Two cables leave the upper arm of a handling robot through its elbow joint and twist there as the elbow bends. They need a smooth mouth at the arm's end.

- Datum: the joint face of the arm, depth measured into the arm.
- Seat: a bore of 38 mm, 12 mm deep. Behind it an as-cast hole of about 34 mm runs on to 19 mm, where the hollow arm begins.
- At the face a thin steel tube with a 17 mm bore carries on, on the same axis. The cables must not touch its edge.
- Round the tube, the elbow reducer's flat face is bolted against the joint face and covers the seat.
- Cables: two, 6.5 mm each, side by side. Inside the arm they arrive at an angle.
- Twist: 130° each way, for the life of the arm.
- Nothing may stand out of the joint face.
- Quantity: 150 a year.

Cables that twist will rub, so the mouth should be slippery and have no edges. I turn it from acetal, which needs no grease and does not wear the sheath as a metal edge would.

The bore is 16 mm. That passes two cables of 6.5 mm, 13 mm side by side, and stands 0.5 mm inside the steel tube's bore all round, so the cables ride on plastic and miss the tube's edge. The end at the joint face has a 1.5 mm radius. The inner end, where the cables come in at an angle, has 6 mm.

The outside is 38.06 mm over a collar of 11.7 mm, a light press that keeps the piece in place until the reducer is on. Acetal creeps, and shrinks more than the aluminium arm: about 18 °C of cooling takes up the whole 0.06 mm. The piece is then held between the seat's floor and the reducer's face, with 0.1 to 0.5 mm of play, so it still needs no screw. From there a 31 mm neck runs on to 19 mm, level with the start of the hollow arm. It leaves about 1.5 mm all round in the rough cast hole, so only the machined seat locates the piece.

A 12 mm collar would fill the 12 mm seat exactly. With a tolerance of 0.1 mm on each, it could stand out of the joint face by 0.2 mm, and the reducer would bear on it. So the end at the joint face is set back 0.3 mm, which leaves a collar of 11.7 mm. At worst it still lies 0.1 mm inside the face.

The part in build123d (millimetres):

```python
"""Head throat."""

from collections import namedtuple
from build123d import *

WORLD = Location()
Metric = namedtuple("Metric", "pitch clear head cbore key")
METRIC = {2: Metric(0.4, 2.4, 3.8, 4.4, 1.5), 2.5: Metric(0.45, 2.9, 4.5, 5, 2), 3: Metric(0.5, 3.4, 5.5, 6, 2.5),
          4: Metric(0.7, 4.5, 7, 8, 3), 5: Metric(0.8, 5.5, 8.5, 10, 4), 6: Metric(1, 6.6, 10, 11, 5),
          8: Metric(1.25, 9, 13, 15, 6), 10: Metric(1.5, 11, 16, 18, 8), 12: Metric(1.75, 13.5, 18, 20, 10), 16: Metric(2, 17.5, 24, 26, 14)}
PRESS = 0.03  # interference of a press fit on each side, so twice this on the diameter
Seat = namedtuple("Seat", "plane d depth cored lead", defaults=(0, 0))  # round pocket or bore; cored: the hole that is there before; lead: its chamfer
Spigot = namedtuple("Spigot", "plane d depth around")  # a round boss that is left standing in a wider circle
Pocket = namedtuple("Pocket", "plane corners depth")  # corners: (x, y) or (x, y, radius)
Rebate = namedtuple("Rebate", "plane corners depth")  # what lies outside the corners is cut away
Bevel = namedtuple("Bevel", "plane corners size")  # a chamfer round the outside of the corners
Groove = namedtuple("Groove", "plane size width depth")  # runs round an oblong: size is the x, y and corner radius of its middle line


def grid(x, y, centre=(0, 0)):
    return [(centre[0] + i * x / 2, centre[1] + j * y / 2) for i, j in ((1, 1), (-1, 1), (-1, -1), (1, -1))]


def oblong(x, y, r, centre=(0, 0)):
    return [(*p, r) for p in grid(x, y, centre)]


def outline(corners, plane=Plane.XY):
    """A polygon whose corners (x, y, radius) are rounded."""
    with BuildSketch(plane) as sketch:
        Polygon(*[c[:2] for c in corners], align=None)
        for x, y, r in (c for c in corners if len(c) == 3):
            fillet(sketch.vertices().sort_by_distance((x, y, 0))[0], r)
    return sketch.sketch


def turned(profile, frame=WORLD, mode=Mode.ADD):
    """Revolves a half section of (diameter, z) or (diameter, z, corner radius) about the frame's z."""
    section = outline([(c[0] / 2, *c[1:]) for c in profile], Plane(frame * Rot(90, 0, 0)))
    revolve(section, Axis(frame.position, Plane(frame).z_dir), mode=mode)


def machine(*features):
    """Cuts holes, seats and pockets into the part that is being built."""
    for f in features:
        if isinstance(f, Pocket):
            extrude(outline(f.corners, f.plane), -f.depth, dir=f.plane.z_dir, mode=Mode.SUBTRACT)
        elif isinstance(f, Rebate):
            extrude(outline(grid(1000, 1000), f.plane) - outline(f.corners, f.plane), -f.depth, dir=f.plane.z_dir, mode=Mode.SUBTRACT)
        elif isinstance(f, Bevel):
            foot, rise = f.plane.offset(-f.size), f.plane.z_dir * f.size
            add(Solid.extrude(outline(grid(1000, 1000), foot).face(), rise) - Solid.extrude_taper(outline(f.corners, foot).face(), rise, 45), mode=Mode.SUBTRACT)
        elif isinstance(f, Groove):
            x, y, r = f.size
            outer, inner = (outline(oblong(x + w, y + w, r + w / 2), f.plane) for w in (f.width, -f.width))
            extrude(outer - inner, -f.depth, dir=f.plane.z_dir, mode=Mode.SUBTRACT)
        elif isinstance(f, Seat) and f.lead:
            turned([(0, -f.depth), (f.d, -f.depth), (f.d, -f.lead), (f.d + 2 * f.lead, 0), (0, 0)], f.plane.location, Mode.SUBTRACT)
        elif isinstance(f, Spigot):
            turned(ring(f.around, f.d, -f.depth, 0), f.plane.location, Mode.SUBTRACT)
        elif isinstance(f, Seat):
            with Locations(f.plane):
                Cylinder(f.d / 2, f.depth, align=(Align.CENTER, Align.CENTER, Align.MAX), mode=Mode.SUBTRACT)
        else:
            with Locations(f.plane), Locations(*f.spots):
                top = (Align.CENTER, Align.CENTER, Align.MAX)
                Cylinder(f.d / 2, f.depth, align=top, mode=Mode.SUBTRACT)
                if f.kind == "tap":
                    pitch = METRIC[f.d].pitch
                    Cylinder((f.d - pitch) / 2, f.depth + 3 * pitch, align=top, mode=Mode.SUBTRACT)
                elif f.kind == "sunk":
                    Cone(0, f.head[0] / 2, f.head[0] / 2, align=top, mode=Mode.SUBTRACT)
                elif f.head:
                    Cylinder(f.head[0] / 2, f.head[1], align=top, mode=Mode.SUBTRACT)


def ring(outside, inside, z0, z1, edge=0):
    """Half section of a plain ring, its outer edges chamfered."""
    if not edge:
        return [(inside, z0), (outside, z0), (outside, z1), (inside, z1)]
    return [(inside, z0), (outside - 2 * edge, z0), (outside, z0 + edge), (outside, z1 - edge), (outside - 2 * edge, z1), (inside, z1)]


def lathe_piece(profile, *features):
    with BuildPart() as piece:
        turned(profile)
        machine(*features)
    return piece.part


HEAD_Y = -54
HEAD_HOLE = 34
THROAT = 16  # bore, narrower than the steel tube's, so that the cables miss the tube's edge
HEAD_BOSS = HEAD_Y + 21
THROAT_SEAT, THROAT_DEPTH, THROAT_L = 38, 12, HEAD_BOSS - HEAD_Y - 2
THROAT_BACK = 0.3  # the collar lies so far inside the joint face, so that the reducer never bears on it
HEAD_THROAT = [(THROAT, THROAT_BACK, 1.5), (THROAT_SEAT + 2 * PRESS, THROAT_BACK), (THROAT_SEAT + 2 * PRESS, THROAT_DEPTH - 0.5), (THROAT_SEAT - 1, THROAT_DEPTH),
               (HEAD_HOLE - 3, THROAT_DEPTH), (HEAD_HOLE - 3, THROAT_L), (THROAT, THROAT_L, 6)]

result = lathe_piece(HEAD_THROAT)
```
